This is the housing of the solenoid that closes a three-fingered claw. It hangs over a freezer, so it gets cold and damp. Heights are down from the top of the claw's cap.

The coil sits from 13 to 72, on a 1 mm plastic washer. It is 35.6 mm across, but only 21 from 13 to 24, where its lead is joined. Above it a steel pole disc, 35.9 across, fills 7 to 13. The cap has a 40.1 mm bore from 7 to 16. Its three M4 set screws at 11, 120 degrees apart, must reach the pole disc through this part. A finger collar with a 40.2 mm bore clamps on at 61 to 69.

The plunger is 18 mm across with a 16 mm stem leading out below, and must not fall out. A return spring, 20.5 mm across, pushes up from below at 81. The coil's lead needs a 6 mm hole at 20.5, between two of the screws. The housing also closes the magnetic circuit; pull is up to 41 N. 100 a year.

The housing carries the flux as well as the parts, so it must be steel. I turn it from 11SMnPb30 bar, which cuts cleanly, and nickel plate it against the damp.

Outside it is 40 mm, which slides into cap and collar. The bore is 36 mm, so the wall is 2 mm. Its section is π/4 x (40² - 36²) = 239 mm², nearly the plunger's 254 mm², so the wall hardly throttles the circuit.

The floor is 8 mm thick, from 73 to 81. Its 16.5 mm hole leaves 0.25 mm round the stem, so steel doesn't rub on steel. The flux crosses that gap over π x 16.5 x 8 = 415 mm². The 18 mm plunger can't pass the hole, and the spring seats on the face round it.

Three 4.2 mm holes let the set screws through to the pole disc, which ties cap, body and pole together. The lead's hole is midway between two of them.

The part in build123d (millimetres):

```python
"""Claw body."""

import math
from build123d import *

X = Vector(1, 0, 0)
FIT = 0.05  # a running fit, off the shaft
CAP_TOP = 7
CAP_SCREW_Z = -11
LEAD_ENTRY_D = 6
BODY_D, BODY_BORE, BODY_Z, BODY_FLOOR = 40, 36, -81, 8
STEM_D = 16
STEM_GAP = 0.25
LEAD_ENTRY_Z = -20.5
FINGER_ANGLES = (60, 180, 300)


def facing(at, way, across=None):
    """A place at a point, with its z along way and its x along across."""
    return Plane(at, x_dir=across, z_dir=way).location


def rounded_line(points, closed=False):
    """Lines through (a, b) points, with an arc at each point that has a radius as its third value."""
    spots, runs = [Vector(*p[:2]) for p in points], []
    for k, (spot, point) in enumerate(zip(spots, points)):
        if len(point) < 3:
            runs.append([spot])
            continue
        back, on = (spots[k - 1] - spot).normalized(), (spots[(k + 1) % len(spots)] - spot).normalized()
        half = math.radians(back.get_angle(on)) / 2
        reach, sag = point[2] / math.tan(half), point[2] / math.sin(half) - point[2]
        runs.append([spot + back * reach, spot + (back + on).normalized() * sag, spot + on * reach])
    edges = []
    for k, run in enumerate(runs):
        if len(run) == 3:
            edges.append(Edge.make_three_point_arc(*run))
        following = runs[(k + 1) % len(runs)][0]
        if (closed or k + 1 < len(runs)) and (following - run[-1]).length > 1e-6:
            edges.append(Edge.make_line(run[-1], following))
    return edges


def outline(points, plane=Plane.XY):
    """A sketch inside the points."""
    with BuildSketch(plane) as sketch:
        make_face(rounded_line(points, closed=True))
    return sketch.sketch


def turned(profile):
    """A round piece about z from its half section, as (radius, z) points."""
    with BuildPart() as piece:
        revolve(outline(profile, Plane.XZ), Axis.Z)
    return piece.part


CAP_SCREWS = [Rot(0, 0, angle) * facing((BODY_BORE / 2 - FIT + 10, 0, CAP_SCREW_Z), X) for angle in FINGER_ANGLES]
FLOOR_WASHER_Z = BODY_Z + BODY_FLOOR
LEAD_ENTRY = Rot(0, 0, FINGER_ANGLES[1] + 60) * facing((BODY_D / 2, 0, LEAD_ENTRY_Z), X)
STEM_HOLE = STEM_D + 2 * STEM_GAP
BODY = [(STEM_HOLE / 2, BODY_Z), (BODY_D / 2 - 1, BODY_Z), (BODY_D / 2, BODY_Z + 1), (BODY_D / 2, -CAP_TOP - 0.4), (BODY_D / 2 - 0.4, -CAP_TOP), (BODY_BORE / 2, -CAP_TOP),
    (BODY_BORE / 2, FLOOR_WASHER_Z), (STEM_HOLE / 2, FLOOR_WASHER_Z)]

with BuildPart() as body:
    add(turned(BODY))
    with Locations(*CAP_SCREWS):
        Hole(2.1, 12)
    with Locations(LEAD_ENTRY):
        Hole(LEAD_ENTRY_D / 2, 4)

result = body.part
```
